Where a refrigerator's 9.95 mm drive rod leaves the cylinder for the crankcase, a PTFE ring on an O-ring seals it, and the gland keeps that seal in its bore. Measured upward from the crankcase's underside, the bore has an M18 x 1 thread to 8 mm, a 17 mm core to 10 mm, then a 45 degree mouth that narrows from 16.4 to 15 mm; the seal fills the 15 mm bore from 20.5 to 23 mm, where a bushing backs it. Helium at up to 15 bar difference presses the seal upward, but on the down stroke the difference is near zero and the rod drags it down, 72 times a minute; the seal must not be squeezed endwise, the displacer comes within 1.5 mm of the underside, and 400 glands are needed a year.

A gland that is simply screwed home would crush the seal, so this one stops on metal. Its 16 mm neck ends in a 45 degree cone that seats in the mouth of the bore. The nose then ends at 20.3 mm, 0.2 mm short of the seal, however hard the gland is tightened. The seal is held against the rod's drag but stays free to press on the rod.

The nose is 14.9 mm across in the 15 mm bore. Its 10.3 mm hole leaves 0.17 mm round the rod, so the bushing guides the rod and the gland does not touch it.

Nothing may stand out towards the displacer. The thread therefore starts 0.5 mm inside the crankcase, and a 2 mm slot across the end takes a driver in place of a hexagon head. Thread locker holds it against the constant strokes.

It is turned from 304 bar, threaded and slotted. Steel keeps the slot's edges sound in a ring only 3.8 mm wide.

The model, in build123d:

```python
"""Gland."""

from build123d import *

M18F = (18, 1)
M20F = (20, 1)
SLIP = 0.1  # play of the nose in its bore, and part of its gap to the seal
ROD_D = 10
BUSH_D = 15
BUSH_U = 23
ROD_SEAL_W = 2.6
ROD_MOUTH = 0.7  # lead-in of the rod seal's bore, which is also the gland's seat
PLUG_U = 0.5
PLUG_THREAD_U = 6.5
CORE_U = 10
SLOT = 2
UP = (Align.CENTER, Align.CENTER, Align.MIN)


def barrel(z, *steps, mode=Mode.ADD):
    """Round steps upward from z, each given as (diameter, height where it ends)."""
    for d, end in steps:
        with Locations((0, 0, z)):
            Cylinder(d / 2, end - z, align=UP, mode=mode)
        z = end


def bore(z, *steps):
    barrel(z, *steps, mode=Mode.SUBTRACT)


def bevel(size, *rims):
    """Chamfers the round edges given as (diameter, z)."""
    rounds = edges().filter_by(GeomType.CIRCLE)
    chamfer([e for e in rounds for d, z in rims if abs(2 * e.radius - d) + abs(e.arc_center.Z - z) < 0.001], size)


def driver_slot(z):
    with Locations((0, 0, z)):
        Box(M20F[0], SLOT, 2 * SLOT, mode=Mode.SUBTRACT)


with BuildPart() as p:
    neck, nose = 16, BUSH_D - SLIP
    seat = CORE_U + ROD_MOUTH - (neck - BUSH_D) / 2
    barrel(PLUG_U, (M18F[0], PLUG_THREAD_U), (neck, seat), (nose, BUSH_U - ROD_SEAL_W - SLIP))
    with Locations((0, 0, seat)):  # stops the gland short of the rod seal
        Cone(neck / 2, nose / 2, (neck - nose) / 2, align=UP)
    bevel(0.7, (M18F[0], PLUG_THREAD_U))
    bore(PLUG_U, (ROD_D + 0.3, BUSH_U))
    driver_slot(PLUG_U)

result = p.part
```
